A robot gripper's jaws slide on a small steel rail that lies in a trench in the gripper's frame and is held down only at its two ends. This part does the holding; each gripper has two, so 400 are made a year. Take as datum the middle of the line between two M2 screws, 16.4 mm apart across the rail, with nuts already in the frame. The rail is 7 mm wide, ends 0.7 mm outboard of that line, and stands 0.3 mm proud of the frame's block, which is 24.4 mm long across the rail and ends 4.7 mm outboard. A jaw's carriage comes to 5.6 mm inboard at full opening. With a 750 g part held, each end sees about 4 N of pull off the frame or 0.13 N m of twist about the rail.

The cap is a small clamp bar: two screws pull it down, and the rail in the middle must take the force. The rail stands 0.3 mm above the block, so a flat underside bears on the rail first and no step is needed.

The twist is the larger load: 0.13 / 0.007 = 19 N at the rail's edge, little for a 4.2 mm thick bar of PA12. Powder printing makes 400 of them without a tool.

Inboard it reaches 4.8 mm from the screws, 0.8 mm short of the carriage, so it covers 5.5 mm of rail. Outboard and across it follows the block, with 1.5 mm rounded outer corners. The screw heads sink 1.6 mm into the top and leave 2.6 mm of nylon beneath.

The cap is symmetric across the rail, so the same piece, turned round, fits the other end.

CAD program (CadQuery, mm):

```python
"""Rail cap. It bears on the rail, which stands proud of its block."""

import cadquery as cq

WIDE = {2: 2.4, 3: 3.4, 4: 4.5}  # clearance holes for screws in printed pieces
BLOCK_X = (57.5, 67)
BLOCK_H = 24.4
CAP_T = 4.2
CAP_SINK = 1.6
CAP_SCREW = (62.3, 8.2)
BLOCK_EDGE = 1.5
SIDES = (-1, 1)

screws = [(0, side * CAP_SCREW[1]) for side in SIDES]

result = (
    cq.Workplane("XY", origin=(BLOCK_X[0] - CAP_SCREW[0], 0, 0))
    .box(BLOCK_X[1] - BLOCK_X[0], BLOCK_H, CAP_T, centered=(False, True, False))
    .edges("|Z and >X")
    .fillet(BLOCK_EDGE)
    .faces(">Z")
    .workplane(origin=(0, 0, CAP_T))
    .pushPoints(screws)
    .cboreHole(WIDE[2], 4.3, CAP_SINK)
)
```
